Behind the rider's head, our wheelchair has a soft foam roll that lies level. It needs a core that holds it out sideways from the top of a mast.

The mast is a 16 x 2 mm tube of 6061 that meets the core from below at a right angle and stays fixed to it. Measure from the mast's axis. To one side, the roll starts at 17 mm and ends at 249 mm; it has a 16 mm bore, and its last 36 mm is rounded off. To the other side, a plastic box has a channel for the core, 16.3 mm wide, which ends at 17 mm.

The rider's head may push with 100 N anywhere along the roll and should never feel a hard end. Ten a year.

The roll's bore and the box's channel both call for 16 mm outside, and the mast's own tube fits them. So the core is a sawn length of the same 16 x 2 mm 6061, welded across the mast's top, aged with it and painted.

With 100 N right at the roll's far end, 249 mm out, the joint sees 24.9 N m. The tube's section modulus is 275 mm³, which gives 91 MPa, still within what welded and aged 6061 bears.

It is 231 mm long: 215 mm from the mast's axis on the roll's side, 198 of them inside the roll, and 16 mm on the other. The long end stops about where the roll begins to round off, so 34 mm of the roll lies beyond it. The short end gives the weld a full tube to run round and stays 1 mm inside the channel. The foam is glued on, so the tube needs no holes.

The part in FreeCAD (millimetres):

```python
"""Roll pin. Welded across the mast's top. Drawn upright: the mast's axis crosses it at z = 0, and the roll's side points down."""

import FreeCAD as App
import Part
from FreeCAD import Vector

WALL = 2
MAST_D = 16
ROLL_PIN_SPAN = (-215, 16)


d = MAST_D
z0, z1 = ROLL_PIN_SPAN
wall = WALL

base = Vector(0, 0, z0)
tube = Part.makeCylinder(d / 2, z1 - z0, base)
bore = Part.makeCylinder(d / 2 - wall, z1 - z0, base)

result = tube.cut(bore)
Part.show(result)
```
